- Driven wheel of a tracked toy. It turns a rubber track and carries a corner of the toy.
- Datum: the step on the steel drive shaft, outward positive. Inboard the shaft is round, 5.94 mm. From 0 to +18 it is a hexagon, 5 mm across flats, with an M3 thread in its end for a screw and a 7 mm washer.
- Track: 11.4 mm wide, centred at +20.4. Its inner face runs at 32.7 mm radius, with lugs 1.6 mm high and 3.2 mm wide every 10 degrees.
- A separate ring guides the track's inboard edge. It bears on the wheel at +14.3, with a spigot 57.2 mm in diameter and 1.8 mm long, and three 2 x 6 tapping screws on a 26.8 mm radius.
- Hull wall at -6.5; floor 35 mm below the axis; width limit at +31.5.
- Loads: 0.2 N m, and 50 N radially at the track.
- Dry rooms, carpet. 100,000 a year.

The wheel needs teeth, one track flange and a hub that cannot slip. I mould it in black ABS. The outer lip, 68.6 mm across, is the only flange, so the toothed groove is open inboard and the tool parts without slides.

The 36 teeth reach 32.7 mm radius and carry the track's inner face. The groove floor at 30.8 mm leaves the lugs 0.3 mm.

The hub reaches inboard to 1.5 mm from the hull and has a round seat 5 mm long, which steadies the wheel on the shaft. The hexagon socket takes the outer 12 mm. For draft it widens from 5.05 mm across flats at its floor to 5.26 mm at its inboard end, so the flats bear near the floor first. At 0.2 N m each flat takes about 35 N. On the outer 3 mm alone, or 4.3 mm², that is 8 MPa on average and more at the corners; ABS yields at about 40 MPa. A 2 mm floor at the socket's end is clamped between washer and shaft. The socket's core leaves through the round bore, which is only 5.92 mm wide at the socket's inboard end. Full corners would be 6.07 mm across there and drag on the way out, so I trim them to 5.9 mm. For draft the trim narrows to 5.82 mm at the floor, which still clears the shaft's 5.77 mm.

Six dished spokes are channels with walls of about 1.8 mm, open at the back, each with a V rib. Three bosses behind them take the ring's screws.

CAD program (CadQuery, mm):

```python
"""Sprocket. Its axis is Z, outward is +Z, and the step on the shaft, the brief's datum, lies at z = 66."""

import math
import cadquery as cq

DRAFT = 1
SMALL = (2, 6)
SIDES = (1, -1)
WHEEL_FACE = 97.5
LIP_BACK = 92.5
GROOVE_BACK = 80.3
LIP_R = 34.3
BARREL_R = 28.7
GROOVE_R = 30.8
TOOTH_R = 32.7
LIP_STEP, HUB_RECESS = (94, 0.4), (5.8, 0.5)  # z and depth; radius and depth
HUB_FACE, HUB_R, HUB_RING_R, HUB_RING_X, HUB_SEAT, HUB_BACK, HUB_WELL_D = 91.5, 7.8, 11.4, 86, 86, 61, 7.6
SPOKES, SPOKE_BACK, DISH = 6, 82.4, [(8, 84.6), (31, 94.2)]  # r, z of the spokes' face
SPOKE_PLAN = [(10.2, 2.9), (18.5, 3.3, 20), (28.8, 7.4)]
DIMPLE_AT, DIMPLE_D = (25.8, 3.1), 1.9
SPROCKET_TEETH = 36
DRUM_SCREWS, DRUM_SCREW_R = 3, 26.8
SHAFT_D = 5.94
SHAFT_HEX = 5
SHAFT_X = (34.5, 84)
STEP_X = 66
AXLE_SCREW = (3, 8)


def corner_points(corners, inset):
    """For each corner (x, y, radius) of an anticlockwise outline, moved in by inset: where its arc starts, its middle and its end."""
    points = [cq.Vector(x, y) for x, y, _ in corners]
    for k, (*_, radius) in enumerate(corners):
        come, go = (points[k] - points[k - 1]).normalized(), (points[(k + 1) % len(points)] - points[k]).normalized()
        turn = math.atan2(come.cross(go).z, come.dot(go))
        inward = cq.Vector(0, 0, 1).cross(come + go).normalized()
        tip = points[k] + inward * (inset / math.cos(turn / 2))
        radius = max(radius - math.copysign(1, turn) * inset, 0.3) if radius else 0
        leg = radius * abs(math.tan(turn / 2))
        if abs(turn) > 1e-6:
            yield tip - come * leg, tip + inward * math.copysign(radius / math.cos(turn / 2) - radius, turn), tip + go * leg


def outline(corners, inset=0.0, plane="XY", z=0.0):
    """A closed wire on the plane, at height z, through corners (x, y) or (x, y, radius), moved in by inset."""
    corners = [(*c, 0)[:3] for c in corners]
    if sum(a[0] * b[1] - a[1] * b[0] for a, b in zip(corners, corners[1:] + corners[:1])) < 0:
        corners = corners[::-1]
    arcs = list(corner_points(corners, inset))
    wire = cq.Workplane(plane, origin=(0, 0, z)).moveTo(arcs[0][0].x, arcs[0][0].y)
    for (start, middle, end), following in zip(arcs, arcs[1:] + arcs[:1]):
        if (end - start).Length > 1e-6:
            wire = wire.threePointArc(middle, end)
        wire = wire.lineTo(following[0].x, following[0].y)
    return wire.close()


def prism(corners, z0, z1, draft=DRAFT, inset=0.0):
    """The outline at z0, moved in by inset and drawn to z1 with that draft."""
    base = outline(corners, inset, z=z0)
    if not draft:
        return base.extrude(z1 - z0)
    end = outline(corners, inset + abs(z1 - z0) * math.tan(math.radians(draft)), z=z1)
    return cq.Workplane(obj=cq.Solid.makeLoft([base.val(), end.val()], True))


def post(at, d, z0, z1, draft=0.5):
    """A round post or hole of diameter d at z0 that narrows toward z1."""
    base, direction = cq.Vector(*at, z0), cq.Vector(0, 0, math.copysign(1, z1 - z0))
    height = abs(z1 - z0)
    if draft:
        solid = cq.Solid.makeCone(d / 2, d / 2 - height * math.tan(math.radians(draft)), height, base, direction)
    else:
        solid = cq.Solid.makeCylinder(d / 2, height, base, direction)
    return cq.Workplane(obj=solid)


def pilot(at, screw, z0, z1):
    """The cored hole that a tapping screw cuts its thread in."""
    return post(at, 0.8 * screw[0] + 0.04, z0, z1)


def polar(centre, radius, angle):
    return centre[0] + radius * math.cos(math.radians(angle)), centre[1] + radius * math.sin(math.radians(angle))


def between(rows, at, column=1):
    """Reads a table of rows by straight lines."""
    a, b = next((a, b) for a, b in zip(rows, rows[1:]) if at <= b[0] or b is rows[-1])
    return a[column] + (b[column] - a[column]) * (at - a[0]) / (b[0] - a[0])


def turned(profile):
    """The solid of a profile (r, z) or (r, z, radius) about Z."""
    return outline(profile, plane="XZ").revolve(360, (0, 0, 0), (0, 1, 0))


def ring_of(count, body, first=0.0):
    return cq.Workplane().newObject(
        [body.val().rotate(cq.Vector(0, 0, 0), cq.Vector(0, 0, 1), first + 360 * k / count) for k in range(count)]
    )


def hexagon(across_flats):
    return [polar((0, 0), across_flats / math.sqrt(3), 60 * k) for k in range(6)]


def dish(depth=0.0):
    """All that lies depth or more behind the face of the spokes."""
    profile = [(DISH[1][0], 75), (DISH[0][0], 75)] + [(r, z - depth) for r, z in DISH]
    return turned(profile).rotate((0, 0, 0), (0, 0, 1), 180 / SPOKES)


def wheel_blank():
    """A wheel without its bore, axis along Z."""
    spoke = SPOKE_PLAN + [(29.8, 0)] + [(x, -y, *r) for x, y, *r in SPOKE_PLAN[::-1]]
    rim = turned([(BARREL_R + 0.2, GROOVE_BACK), (GROOVE_R - 0.15, GROOVE_BACK), (GROOVE_R, 95), (TOOTH_R - 0.3, 95), (TOOTH_R - 0.2, LIP_BACK), (LIP_R, LIP_BACK),
                  (LIP_R - 0.02, LIP_STEP[0]), (LIP_R - LIP_STEP[1], LIP_STEP[0]), (LIP_R - LIP_STEP[1] - 0.06, WHEEL_FACE, 1.5), (31.9, WHEEL_FACE, 0.4), (31.5, 96.7), (29.4, 96.7, 0.6), (BARREL_R, 94.2)])
    hub = turned([(0, HUB_BACK), (5, HUB_BACK), (5.25, HUB_RING_X - 1.8), (HUB_RING_R - 1.7, HUB_RING_X - 1.8), (HUB_RING_R - 1.5, SPOKE_BACK - 2), (HUB_RING_R - 0.1, SPOKE_BACK - 2),
                  (HUB_RING_R, HUB_RING_X + 0.6, 0.4), (HUB_RING_R - 1.4, HUB_RING_X + 0.6, 0.4), (HUB_RING_R - 1.7, HUB_RING_X), (HUB_R + 0.3, HUB_RING_X), (HUB_R, HUB_FACE, 1.6),
                  (HUB_RECESS[0], HUB_FACE), (HUB_RECESS[0] - 0.1, HUB_FACE - HUB_RECESS[1]), (HUB_WELL_D / 2 + 0.1, HUB_FACE - HUB_RECESS[1], 0.5), (HUB_WELL_D / 2, HUB_SEAT), (0, HUB_SEAT)])
    # Spokes: channels, open at the back, each with a V rib
    hollow = prism([(12.5, 1.2), (19, 1.6), (27.8, 5), (27.8, -5), (19, -1.6), (12.5, -1.2)], 80, 95).intersect(dish(1.8))
    channel = prism(spoke, 95, SPOKE_BACK).intersect(dish()).cut(hollow)
    rib = prism([(14, 0.25), (29, 1.3), (29, -1.3), (14, -0.25)], 80, 96, 0).intersect(dish(-0.4)).cut(dish(0.8))
    wheel = (
        rim.union(hub)
        .union(ring_of(SPOKES, channel.union(rib)))
        .union(ring_of(SPOKES, post((HUB_RING_R - 1, 0), 1.7, HUB_RING_X - 0.5, HUB_RING_X + 1.4, 2)))
    )
    # Teeth for the track, bosses for the screws of the ring that guides it, and two dimples in each spoke
    tooth = prism([(30.2, 1.1), (TOOTH_R + 0.1, 0.8), (TOOTH_R + 0.1, -0.8), (30.2, -1.1)], 95.5, GROOVE_BACK, 0.5)
    boss = post((DRUM_SCREW_R, 0), 4.7, 95, GROOVE_BACK).intersect(dish(1.2))
    wheel = (
        wheel.union(ring_of(SPROCKET_TEETH, tooth, 180 / SPROCKET_TEETH))
        .union(ring_of(DRUM_SCREWS, boss))
        .cut(ring_of(DRUM_SCREWS, pilot((DRUM_SCREW_R, 0), SMALL, GROOVE_BACK, 89.8)))
    )
    for side in SIDES:
        dimple = post((DIMPLE_AT[0], side * DIMPLE_AT[1]), DIMPLE_D, 96, between(DISH, DIMPLE_AT[0]) - 0.6, 0)
        wheel = wheel.cut(ring_of(SPOKES, dimple))
    return wheel


# Round seat, hexagon socket and screw hole; the socket's corners are trimmed so that its core can leave through the round bore
mouth = turned([(0, HUB_BACK), (3.5, HUB_BACK), (SHAFT_D / 2 + 0.08, HUB_BACK + 0.5), (SHAFT_D / 2 + 0.04, STEP_X + 0.5), (0, STEP_X + 0.5)])
socket = prism(hexagon(SHAFT_HEX + 0.05), SHAFT_X[1], SHAFT_X[1] - 12, -0.5).intersect(post((0, 0), SHAFT_D - 0.04, SHAFT_X[1] - 12, SHAFT_X[1], 0.2))
sprocket = (
    wheel_blank()
    .cut(mouth)
    .cut(socket)
    .cut(post((0, 0), SHAFT_D + 0.08, STEP_X + 0.5, SHAFT_X[1] - 12))
    .cut(post((0, 0), AXLE_SCREW[0] + 0.3, SHAFT_X[1], HUB_FACE, 0))
)

result = sprocket
```
